Inside a damper's outer tube of 37 mm bore stands the cylinder in which the piston runs. The piston's plastic band is made for a 27 mm bore. A valve body at the foot and a rod guide at the top each enter that bore with a 27.03 mm spigot, 5 and 6 mm long; their shoulders are 137 mm apart, and the closed damper clamps the cylinder between them. Oil inside reaches 50 bar. The space around the cylinder must store at least 40 ml of oil and air. A year's production takes 30,000.

Pressure asks little here. With a 1.5 mm wall, 50 bar gives 5 × 27 / (2 × 1.5) = 45 MPa round the tube, far below what S235 steel bears. The wall is there for the ends: each needs a lead-in chamfer and, outside it, a flat face for clamping.

The chamfers are 0.5 mm deep and 1.4 mm long, about 20 degrees, so that the band and the tight spigots enter without being shaved. They leave a face 1 mm wide.

At 30 mm outside, the cylinder leaves a ring of 368 mm² inside the outer tube. Over 137 mm that holds about 50 ml.

I saw it from drawn precision tube, face both ends square to 137 mm, chamfer them and finish the bore. Square ends matter, because the clamping force would otherwise tilt guide and valve. It works in oil and stays bare.

The part in FreeCAD (millimetres):

```python
"""Cylinder."""

import FreeCAD as App
import Part
from FreeCAD import Vector

STROKE = 50
LEDGE_AT = 30
STRIKER_H = 4.5
CAP_AT = 262.5
DUST_WALL = 1
BUMP_L = 20
CYLINDER_D, BORE, BORE_LEAD = 30, 27, (0.5, 1.4)  # a 20 degree chamfer at each end lets band and spigots in
GUIDE_FLANGE_L = 9
SEAL_T = 3
FOOT_H = 5
BASE_FLANGE_T = 3
BUMP_AT = CAP_AT - DUST_WALL - BUMP_L
STRIKER_AT = BUMP_AT - STROKE - STRIKER_H
SEAL_AT = STRIKER_AT - SEAL_T
CYLINDER_TOP_AT = SEAL_AT - GUIDE_FLANGE_L
BASE_VALVE_AT = LEDGE_AT + FOOT_H
CYLINDER_AT = BASE_VALVE_AT + BASE_FLANGE_T

r, bore, top, (depth, length) = CYLINDER_D / 2, BORE / 2, CYLINDER_TOP_AT - CYLINDER_AT, BORE_LEAD

points = [(bore, length), (bore + depth, 0), (r, 0), (r, top), (bore + depth, top), (bore, top - length)]
profile = Part.makePolygon([Vector(x, 0, z) for x, z in points + points[:1]])
result = Part.Face(profile).revolve(Vector(0, 0, 0), Vector(0, 0, 1), 360)

Part.show(result)
```
